- Joins a robot forearm's tube to the slimmer neck that carries the gripper.
- Datum: the tube's front end. Tube: aluminium, 50 mm outside, 46 inside.
- Neck: 31.94 mm outside, entering 28 mm into the tube; a 35 mm shoulder on it must come to rest 15 mm ahead of the datum.
- Three M5 screws, 120° apart and 13 mm inside the tube, pass through its wall and thread into the neck.
- Load with 2 kg in the gripper: 40 N down, 8 N m of bending and 2 N m of twist. No visible tilt is allowed.
- Every gram here loads the shoulder, over a metre away.
- Dust and handling. One a year.

There is a 7 mm gap all round between neck and tube, and a sleeve that fills it keeps the two in line. It is turned from 6061, light enough for the end of the arm.

The rear part is 45.95 mm across and goes 30 mm into the tube, so it supports the neck's whole inserted length. The bore is 32 mm, only 0.06 mm over the neck. Over the neck's 43 mm in the bore such a fit allows hardly any tilt, and 8 N m becomes a pair of forces of about 190 N.

The fit in the tube must be close too. At 45.8 mm, 0.2 mm of play over 30 mm would let the sleeve tilt by 0.4°, or 1.3 mm at the load's centre 200 mm ahead, and only the screws' friction would hold against it. So the rear part is turned to 0.05 mm under the tube's measured bore, 45.95 mm for a bore of 46, which leaves 0.1°. With the neck's own play that makes at most 0.2°, or 0.6 mm at the load's centre, too little to see.

In front a head 15 mm long and 58 mm across butts against the tube's end and covers its cut edge. The neck's shoulder stops on its front face.

Three 5.5 mm cross holes sit 13 mm behind the head. The screws pass through them into the neck, clamp all three parts and carry the twist. Both ends of the bore are chamfered for assembly.

The part in OpenSCAD (millimetres):

```openscad
// Wrist collar. z = 0 is the tube's end.

$fn = 96;

ARM_D = 50;
ARM_WALL = 2;
COLLAR_D = 58;
COLLAR_L = 15;
COLLAR_PLUG = 30;
NECK_D = 32;
NECK_CROSS = -13;
CLEAR_5 = 5.5;
NECK_ANGLES = [90, 210, 330];

CHAMFER = 1;
BORE_CHAMFER = 0.5;
HOLE_DEPTH = 10;
eps = 0.01;

r = ARM_D / 2 - ARM_WALL - 0.025;  // turned to 0.05 under the tube's measured bore

module body() {
    bore = NECK_D / 2;
    rim = COLLAR_D / 2;

    rotate_extrude()
        polygon([
            [bore, -COLLAR_PLUG + BORE_CHAMFER],
            [bore + BORE_CHAMFER, -COLLAR_PLUG],
            [r - CHAMFER, -COLLAR_PLUG],
            [r, -COLLAR_PLUG + CHAMFER],
            [r, 0],
            [rim - CHAMFER, 0],
            [rim, CHAMFER],
            [rim, COLLAR_L - CHAMFER],
            [rim - CHAMFER, COLLAR_L],
            [bore + BORE_CHAMFER, COLLAR_L],
            [bore, COLLAR_L - BORE_CHAMFER]
        ]);
}

// A hole from radius r inward, at height z.
module radial_hole(r, z, degrees, d, depth) {
    rotate([0, 0, degrees])
        translate([r - depth, 0, z])
            rotate([0, 90, 0])
                cylinder(d = d, h = depth + eps);
}

difference() {
    body();
    for (a = NECK_ANGLES)
        radial_hole(r, NECK_CROSS, a + 180, CLEAR_5, HOLE_DEPTH);
}
```
